- The part carries one load wheel at the tip of a stacker's support leg.
- Datum: the middle of the wheel, on its axis.
- Two bearings of 20 mm bore sit in the wheel, centred 35.5 mm either side.
- Two 15 mm steel cheeks support the ends. They are centred 55 mm either side, have 20.2 mm bores, and are 125 mm apart over their outer faces.
- A vertical 5 mm hole runs through the outboard cheek, across the bore's axis.
- Load: 8.3 kN upward from the wheel, with shocks from floor joints.
- The axle must not turn, wander or stick out beyond the cheeks, since pallets pass close by.
- Wet floors and dirt; wheels are changed in the field.
- Yearly need: 400.

Half the wheel load acts at each bearing, 19.5 mm from the middle of its cheek. That is 4.15 kN × 19.5 mm = 81 N m, or about 104 MPa in a 20 mm bar. 42CrMo4 leaves a good reserve for shocks, and zinc plating keeps the axle from rusting into the bearings.

It is turned to 19.96 mm, so it slides through both bearings by hand. The length is 124 mm, which leaves each end 0.5 mm inside the cheeks. A 1 mm chamfer on both ends finds the bores during a wheel change.

A 5 mm cross hole, 55 mm from the middle, lines up with the one in the outboard cheek. One pin then stops both turning and sliding. The hole lies inside the support, where bending has almost gone, and not between cheek and bearing, where it would weaken the bar.

The model, in OpenSCAD:

```openscad
// Load axle. The origin is the middle of the wheel; z runs along the axle to the outboard cheek, and x is up.

$fn = 96;

B6204 = [20, 47, 14];
SLIP = 0.04;
LEG_W = 125;
CHEEK_T = 15;
AXLE_PIN = 5;
CHAMFER = 1;
EPS = 0.01;


// Upright cylinder, centred on the origin, with both rims chamfered.
module chamfered_rod(r, h, c) {
    rotate_extrude()
        polygon([
            [0, -h / 2],
            [r - c, -h / 2],
            [r, -h / 2 + c],
            [r, h / 2 - c],
            [r - c, h / 2],
            [0, h / 2]
        ]);
}


module axle() {
    difference() {
        chamfered_rod((B6204[0] - SLIP) / 2, LEG_W - 1, CHAMFER);
        translate([0, 0, (LEG_W - CHEEK_T) / 2])
            rotate([0, 90, 0])
                cylinder(d = AXLE_PIN, h = B6204[0] + 2 * EPS, center = true);
    }
}


axle();
```
